- One of eight coils that magnetise the poles of a stepper motor. Four in series make a phase, at 3 A.
- Datum: x runs outward along the pole from the motor's axis, z along that axis from the stack's middle.
- The insulated pole is 8.1 mm wide and reaches z = ±18.35. Turns may lie between x = 18 and 23 mm.
- The next coils lie 45° away on either side. A winding needle must still pass between them.
- Connection board: underside at z = 23.5, 1.6 mm thick. Its 0.9 mm holes for this coil are at (21.8, 4.9) and (19.2, -7.2).
- Each pole needs about 70 ampere-turns.
- Winding temperature near 100 °C; supply 141 V.
- 40,000 coils a year.

Seventy ampere-turns at 3 A means 23.5 turns; the half turn brings the two ends out on opposite sides of the pole. The wire is enamelled copper, 0.65 mm bare and 0.68 over its enamel, which makes 9 A/mm² and about 0.12 ohm.

A needle lays it corner by corner in five layers of 6, 5, 5, 5 and 2.5 turns, at a pitch of 0.71 mm. The last layer is only half full. As the slot narrows toward the bore, this leaves about 1.4 mm between neighbouring coils for the needle. The innermost bends have a 1.3 mm radius, and each layer adds one pitch.

Both tails rise toward the board and are cranked 1 mm at 45° below it, to meet their holes. They end 0.8 mm above the board for soldering. The crank starts about 2 mm under the board.

The part in CadQuery (millimetres):

```python
"""Coil. 23.5 turns of enamelled wire, which fill the slot up to the needle's way; both tails rise to the board."""

import math
import cadquery as cq

STACK_FRONT, SHEET_T, STATOR_SHEETS = 12, 0.5, 70
STACK_L = SHEET_T * STATOR_SHEETS
STACK_REAR = STACK_FRONT + STACK_L
STACK_MID = STACK_FRONT + STACK_L / 2
POLES = 8
POLE_STEP = 360 / POLES
POLE_W = 6
SHOE_BACK = 17
LINER_T = 0.85
LINER_PLAY = 0.05
LINER_L = 17.3
LINER_DRAFT = 0.5
BOARD_SEAT_H = 6
WIRE_D = 0.68
WIRE_PITCH, WIRE_BEND_R, WIRE_LIFT = 0.71, 1.3, 0.35
LAYER_TURNS = (6, 5, 5, 5, 2.5)
LINER_TIP = LINER_PLAY + LINER_L * math.tan(math.radians(LINER_DRAFT))
COIL_OUTER = SHOE_BACK + LINER_TIP + LINER_T + WIRE_LIFT + LAYER_TURNS[0] * WIRE_PITCH
COIL_SIDE = POLE_W / 2 + LINER_TIP + LINER_T + WIRE_LIFT
COIL_END = STACK_L / 2 + LINER_T + WIRE_LIFT
BOARD_T = 1.6
BOARD_Z = STACK_REAR + BOARD_SEAT_H
TAIL_END = BOARD_Z + BOARD_T + 0.8
CRANK_OFFSET, CRANK_ANGLE, CRANK_WAYS, CRANK_FOOT, CRANK_KNEE = 1, 45, (150, 180), BOARD_Z - 2.5, BOARD_Z - 1.5


def tan(degrees):
    return math.tan(math.radians(degrees))


def polar(r, degrees):
    return r * math.cos(math.radians(degrees)), r * math.sin(math.radians(degrees))


def turned(point, degrees):
    c, s = polar(1, degrees)
    return point[0] * c - point[1] * s, point[0] * s + point[1] * c


def coil_path():
    """The wire's corners from the foot of its first tail's crank to that of its last: (x on leaving, y, z, bend radius). The pole lies along x, the stack's middle at z = 0.
    Each bend moves on by a quarter of a row; a full layer climbs to the next and runs back."""
    signs = [(1, -1), (-1, -1), (-1, 1), (1, 1)]
    row, path = 0, []
    for layer, turns in enumerate(LAYER_TURNS):
        bends = round(4 * turns)
        for k in range(bends):
            row += (-1) ** layer / 4
            climbs = k == bends - 1 and layer < len(LAYER_TURNS) - 1
            side, end = COIL_SIDE + (layer + climbs) * WIRE_PITCH, COIL_END + layer * WIRE_PITCH
            path.append((COIL_OUTER - row * WIRE_PITCH, signs[k % 4][0] * side, signs[k % 4][1] * end, WIRE_BEND_R + (layer + climbs) * WIRE_PITCH))
    return [(COIL_OUTER, COIL_SIDE, CRANK_FOOT - STACK_MID, 0), *path, (*path[-1][:2], CRANK_FOOT - STACK_MID, 0)]


def crank_corners():
    """A tail's corners from the crank's foot to the tip: (sideways, up)."""
    knee = CRANK_KNEE - CRANK_FOOT
    return [(0, 0), (0, knee), (CRANK_OFFSET, knee + CRANK_OFFSET / tan(CRANK_ANGLE)), (CRANK_OFFSET, TAIL_END - CRANK_FOOT)]


def cranked_tail(foot, way):
    """The ends of a tail's two bends, then its tip."""
    _, knee, shoulder, tip = crank_corners()
    reach = WIRE_BEND_R * tan(CRANK_ANGLE / 2)
    dx, dy = polar(reach, 90 - CRANK_ANGLE)
    points = [
        (knee[0], knee[1] - reach),
        (knee[0] + dx, knee[1] + dy),
        (shoulder[0] - dx, shoulder[1] - dy),
        (shoulder[0], shoulder[1] + reach),
        tip,
    ]
    return [cq.Vector(*foot[:3]) + cq.Vector(*polar(sideways, way), up) for sideways, up in points]


def coil_tails(pole):
    """Where a coil's start and finish pass the board."""
    path = coil_path()
    offsets = [polar(CRANK_OFFSET, way) for way in CRANK_WAYS]
    return [turned((path[k][0] + x, path[k][1] + y), pole * POLE_STEP) for k, (x, y) in zip((0, -1), offsets)]


path = coil_path()
first_tail, last_tail = map(cranked_tail, (path[0], path[-1]), CRANK_WAYS)

# the wire's way from tip to tip: (next point, whether an arc leads there)
here, *down = reversed(first_tail)
route = list(zip(down, (False, True, False, True)))
for before, (x, y, z, r), after in zip(path, path[1:], path[2:]):
    heading = cq.Vector(0, y - before[1], z - before[2]).normalized()
    onward = cq.Vector(0, after[1] - y, after[2] - z).normalized()
    start, end = cq.Vector(before[0], y, z) - heading * r, cq.Vector(x, y, z) + onward * r
    # a rising bend: two arcs whose tangents are equally long
    tangent = math.sqrt(r ** 2 + (end - start).Length ** 2 / 2) - r
    middle = (start + end + (heading - onward) * tangent) * 0.5
    route += [(start, False), (middle, True), (end, True)]
route += zip(last_tail, (False, True, False, True, False))

edges = []
for point, bent in route:
    if bent:
        edges.append(cq.Edge.makeTangentArc(here, edges[-1].tangentAt(1), point))
    else:
        edges.append(cq.Edge.makeLine(here, point))
    here = point
wire = cq.Wire.assembleEdges(edges)

result = (
    cq.Workplane(cq.Plane((*coil_tails(0)[0], TAIL_END - STACK_MID), (1, 0, 0), (0, 0, -1)))
    .circle(WIRE_D / 2)
    .sweep(wire, transition="transformed")
)
```
